- Leads a robot joint's cables through its middle, and turns an encoder ring with the output.
- Datum: the output hub's inner face, heights to the rear.
- Hub: aluminium, 20 mm bore from -5.5 to 2.5, ending at -5.5 on a shoulder with an 18 mm hole for the cables. The tube must not slip in it.
- Round the tube: the motor's hollow shaft, 22 mm bore, at up to 2700 rpm.
- A rubber lip seal for a 20 mm shaft, at 39 to 43, turns with that motor shaft and rubs on the tube. It keeps grease from the electronics.
- Ball bearing 20 x 27 x 4, at 132 to 136; slides on.
- Encoder ring, 20 mm bore, glued on behind the bearing; its lip stops on the tube's end at 138.9.
- A cable plug 16.7 mm across has to pass.
- 200 a year.

A 16.7 mm plug inside and a motor shaft of 22 mm outside leave little room for a wall. I bore the tube to 18 mm and make it 20 outside: a 1 mm wall, with 1 mm of air to the spinning shaft.

The seal sets the material. Its lip rubs at π x 0.020 x 45 = 2.8 m/s, which would groove a soft tube. So it is turned from stainless 420, hardened, and then ground, since a wall this thin moves in hardening.

The grinder makes two diameters. The first 8 mm are 20.04, a press fit in the hub. The rest is 19.99, so seal, bearing and ring slide on. Were the hub rigid, the press fit would stress the tube to 200 000 x 0.04 / 20 = 400 MPa, which hardened 420 bears. The outer edges are chamfered by 0.3 mm to lead it in. That is too little for the seal: its free lip is about 19 mm, and the chamfer brings the tube's rear end down only to 19.4, so the bare end can fold or cut the lip. A 1 mm wall has no room for the usual 1 mm a side, so the tube goes through seal and bearing behind a tapered nylon plug, 17 to 19.9 mm, set in its rear end and pulled out before the encoder ring goes on. The plug hands the lip over at 19.9, with only the chamfer's 0.3 mm to cross.

The model, in FreeCAD:

```python
"""Shoulder cable tube. Shaft of the output's encoder: pressed into the hub, and carried at its far end by a ball bearing."""

import FreeCAD as App
import Part
from FreeCAD import Vector

RING_PLAY = 0.01
TUBE_GRIP = 0.04
OUTPUT_RING = (8, 8.8, 10.2, 11)

# The joint module's z runs from the output face to the lid.
hub_floor = 7
bearing = (136, 106, 16, 54)  # crossed rollers: outside, inner ring, width, pilot
gear = (40, 160, 101.6, 135, 17, 28.6, 64, 32)  # strain wave set: size, ratio, pitch circle, outside, width, cup length, boss, bore
cover_t = 12
motor = (100, 18, 6, 75, 62)  # outside, stack, end winding, air gap circle, rotor bore
rotor_bearing = (30, 42, 7)  # bore, outside, width
tube = (20, 18)  # cable tube: outside, bore
brake = (100, 14, 25)  # outside, length, and the length of its screws

CASE_STEP = 1.5
END_FLOAT = 0.05
SHIM_T = 0.5
TUBE_STOP = 1.5
HUB_PILOT = 2.5

z_ring = bearing[2] + gear[5]
z_cover = z_ring + gear[4]
z_case = z_cover + cover_t
z_stack = z_case + 1 + motor[2]
z_wall = z_stack + motor[1] + motor[2] + 1
z_brake = z_wall + rotor_bearing[2] + END_FLOAT + SHIM_T + CASE_STEP
z_rear = z_brake + brake[1]
tube_z = (TUBE_STOP - hub_floor, z_rear + OUTPUT_RING[2])

# Diameter and ends of the cable tube's seat in the hub, and of its journal for seal, bearing and encoder ring.
seat, low, middle = tube[0] + TUBE_GRIP, tube_z[0], HUB_PILOT
journal, high = tube[0] - RING_PLAY, tube_z[1]
bore = tube[1] / 2
chamfer = 0.3

# the rear chamfer is too small for the seal's lip: a tapered plug in the bore leads the tube through at assembly
profile = Part.makePolygon([
    Vector(bore, 0, low),
    Vector(seat / 2 - chamfer, 0, low),
    Vector(seat / 2, 0, low + chamfer),
    Vector(seat / 2, 0, middle),
    Vector(journal / 2, 0, middle),
    Vector(journal / 2, 0, high - chamfer),
    Vector(journal / 2 - chamfer, 0, high),
    Vector(bore, 0, high),
    Vector(bore, 0, low),
])

result = Part.Face(profile).revolve(Vector(0, 0, 0), Vector(0, 0, 1), 360)
Part.show(result)
```
